The foot tray of an ankle trainer is bare painted steel and needs a soft floor. Lengths are from the ankle axis, along the tray.
- Floor: flat, from 222 mm ahead to 28 behind, 122 mm between its walls; the inside corners have a 3 mm radius. Four slots in it, 10 × 6 mm, hold welded tabs that end 1.5 mm below its top; two of them lie under the heel. Each wall carries 3 mm of padding.
- Behind the heel a tongue, 44 mm wide, carries on from the floor. From 30 behind it curves up through 80° at 38 mm inside radius, then runs 12 mm straight, to an end with 10 mm corners. The heel leans on it, and the drive moves just behind.
- Feet up to 105 mm wide, bare or in socks.
- A person of 100 kg may stand on it.
- Daily wiping; no seam under the heel.
- 2,000 a year.

With no seam allowed under the heel, floor and tongue get one piece. It is die-cut flat from self-adhesive EVA foam and simply laid up the tongue's curve, so it needs no forming tool.

I keep it to 3 mm. The standing load comes down on the steel just below, and thicker foam would only lift the foot and let it rock. Over the four slots it spans only 6 mm, twice its own thickness.

The width is 116 mm, which fills the floor between the two wall paddings and leaves 11 mm over the widest foot. It also ends 3 mm short of each steel wall, where the tray's corner radius begins, so it lies flat. At 28 mm behind the ankle it steps in to the tongue's 44 mm. Bent on its middle line the curve takes 51 mm, so the flat piece is 222 + 30 + 51 + 12 = 315 mm long. The tongue's end has 10 mm corners, so that no point stands up behind the heel to be caught and peeled.

The part in build123d (millimetres):

```python
"""Sole liner."""

import math
from build123d import *

GAP = 2  # at each side, between the tray and the frame round it, and again between that frame and the stand
STAND_X = 75
STAND_T = 4
PLATE_X, PLATE_T = STAND_X - STAND_T - GAP, 3
PLATE_IN = PLATE_X - PLATE_T
TRAY_X = PLATE_IN - GAP
TRAY_T = 3
TRAY_IN = TRAY_X - TRAY_T
LINER_T = 3
TRAY_TOE = -222
TRAY_HEEL = 28
HEEL_START, HEEL_R, HEEL_BEND, HEEL_LIP = 30, 38, 80, 12  # the floor runs on as a lined tongue, rolled up between the heel and the drive
HEEL_X, HEEL_CORNER_R = 22, 10


def outline(corners):
    """A flat face through corners (u, v, radius)."""
    with BuildSketch(mode=Mode.PRIVATE) as sketch:
        with BuildLine():
            Polyline(*[corner[:2] for corner in corners], close=True)
        make_face()
        for u, v, radius in corners:
            if radius:
                fillet(sketch.vertices().sort_by_distance((u, v, 0))[0], radius)
    face = sketch.face()
    return face if face.normal_at().Z > 0 else -face


def allowance(angle, radius, t):
    """The flat length of a rolled bend, along the middle of the sheet."""
    return math.radians(abs(angle)) * (radius + t / 2)


def rolled(fold, t, share):
    """Carries the line of a blank that lies a share of the way through one fold to where the fold puts it."""
    at, skew, angle, radius = fold
    onward = Vector(math.cos(math.radians(skew)), -math.sin(math.radians(skew))) * math.copysign(1, at)
    inward, length = Vector(0, 0, math.copysign(1, angle)), allowance(angle, radius, t)
    centre = Vector(at, 0) - onward * (length / 2) + inward * (radius + t / 2)
    return Pos(centre) * Location((0, 0, 0), onward.cross(inward), abs(angle) * share) * Pos(-centre - onward * (length * share))


def fold_up(blank, t, folds):
    """A blank, lying about z = 0, rolled at each fold (place on x, skew, angle up, inside radius). What lies at the origin stays flat."""
    parts, base = [], blank
    for side in (1, -1):
        place, rest = Location(), None
        for fold in sorted((f for f in folds if f[0] * side > 0), key=lambda f: abs(f[0])):
            at, skew, angle, radius = fold
            onward = Vector(math.cos(math.radians(skew)), -math.sin(math.radians(skew))) * side
            start, end = (Plane(Vector(at, 0) + onward * (k * allowance(angle, radius, t) / 2), z_dir=onward) for k in (-1, 1))
            uncut = base if rest is None else rest
            flat, beyond = uncut.split(start, Keep.BOTTOM), uncut.split(end, Keep.TOP)
            if rest is None:
                base = flat
            else:
                parts.append(place * Solid.extrude(Pos(0, 0, -t / 2) * flat, (0, 0, t)))
            first, last = (sorted((Vector(v) for v in face.vertices() if abs(plane.to_local_coords(Vector(v)).Z) < 1e-4), key=lambda p: p.Y) for face, plane in ((flat, start), (beyond, end)))
            sections, steps, up = [], 4 + int(abs(angle) / 20), Vector(0, 0, t / 2)
            for k in range(steps + 1):
                a, b = (first[i] + (last[i] - first[i]) * (k / steps) for i in (0, -1))
                sections.append(rolled(fold, t, k / steps) * Wire.make_polygon([a - up, b - up, b + up, a + up]))
            if all((q - p).cross(onward).length < 1e-4 for p, q in zip(first, last)):
                inward = Vector(0, 0, math.copysign(1, angle))
                parts.append(place * Solid.revolve(Face(sections[0]), abs(angle), Axis(start.origin + inward * (radius + t / 2), onward.cross(inward))))
            else:
                parts.append(place * Solid.make_loft(sections))
            place, rest = place * rolled(fold, t, 1), beyond
        if rest is not None:
            parts.append(place * Solid.extrude(Pos(0, 0, -t / 2) * rest, (0, 0, t)))
    middle = Solid.extrude(Pos(0, 0, -t / 2) * base, (0, 0, t))
    return middle.fuse(*parts, glue=True) if parts else middle


def sole_blank():
    """The flat of the sole liner, its x toward the heel, and the fold that lays it up the tongue."""
    radius = HEEL_R - LINER_T
    bend = allowance(HEEL_BEND, radius, LINER_T)
    half = [(TRAY_TOE, TRAY_IN - LINER_T, 1), (TRAY_HEEL, TRAY_IN - LINER_T, 1), (TRAY_HEEL, HEEL_X, TRAY_T / 2), (HEEL_START + bend + HEEL_LIP, HEEL_X, HEEL_CORNER_R)]
    return outline(half + [(u, -v, r) for u, v, r in reversed(half)]), [(HEEL_START + bend / 2, 0, HEEL_BEND, radius)]


blank, folds = sole_blank()
with BuildPart() as liner:
    add(fold_up(blank, LINER_T, folds))

result = liner.part
```
